This tube is the left arm of a four-rotor spraying drone, front and rear alike. It joins the folding hinge to the motor's clamp. All distances are from its root end.

- Root: bonded 61 mm deep into a 50.2 mm bore. Two 5 mm pins enter from above and below at 39 mm, on a line leaning 9° from upright, its top to the right when looking outward.
- Clamp: 50 mm bore, gripping from 467 to 650 mm, where the tube ends. A 5.8 mm pip in the clamp's underside at 595 mm must fix the tube's angle.
- A 30 mm rubber sleeve brings wires in from above at 503 mm.
- A 14 mm wire loom and a 10 mm hose run inside. The loom must be tied down near 430 mm.
- Thrust: 465 N upward at 725 mm.
- Low cost matters more than the last 200 g.
- 10,000 a year.

Bending is worst where the tube leaves the socket, at 61 mm: 465 N x 664 mm = 309 N m. A 50 x 2 mm tube has a section modulus of 3,480 mm³, so the stress is 89 MPa. 6061-T6 yields at about 240 MPa, which leaves room for the holes and for fatigue. The tube weighs 0.53 kg. Carbon would save about 0.2 kg, which the brief does not want to pay for.

Standard tube is sawn to 650 mm and drilled in a jig. The jig sets the pin holes 9° off upright, so the clamp's pip hole comes out exactly underneath.

The 30 mm wire opening removes a fifth of the ring, but the moment there has fallen to 103 N m and the clamp surrounds it. Two 6 mm holes at 430 mm, 15° either side of the bottom, take a cable tie round the loom. The 46 mm bore leaves the hose free beside it.

CAD program (OpenSCAD, mm):

```openscad
// Left arm tube. x runs outward along the arm and z up; x = 0 is under the rotor, so the root end is at x = -725.

$fn = 96;

ARM_L = 728;
HINGE_ROLL = 9;  // the pins lean, so that the front arms fold over the rear ones
SOCKET_SEAT = 3;
SOCKET_PIN_Z = 42;
TUBE_D = 50;
TUBE_WALL = 2;
TUBE_END = -75;
RISER_X = -222;
RISER_D = 30;
PIP_X = -130;
LOOM_TIE_X = -295;

side = -1;
eps = 1;

// A hole drilled toward the tube's axis; turn goes about x, from 0 at the underside to 180 at the top.
module drill(x, turn, d, depth) {
    translate([x, 0, 0])
        rotate([turn, 0, 0])
            translate([0, 0, -TUBE_D / 2 - eps])
                cylinder(d = d, h = depth + eps);
}

module tube_holes(side) {
    // The root's pin holes follow the roll of the hinge.
    for (end = [0, 180])
        drill(SOCKET_PIN_Z - ARM_L, end - side * HINGE_ROLL, d = 5, depth = 3);

    // a tie through these relieves the loom
    for (turn = [-15, 15])
        drill(LOOM_TIE_X, turn, d = 6, depth = 3);

    drill(RISER_X, 180, d = RISER_D, depth = 9);
    drill(PIP_X, 0, d = 6, depth = 3);
}

difference() {
    translate([SOCKET_SEAT - ARM_L, 0, 0])
        rotate([90, 0, 90])
            linear_extrude(ARM_L - SOCKET_SEAT + TUBE_END)
                difference() {
                    circle(d = TUBE_D);
                    circle(d = TUBE_D - 2 * TUBE_WALL);
                }
    tube_holes(side);
}
```
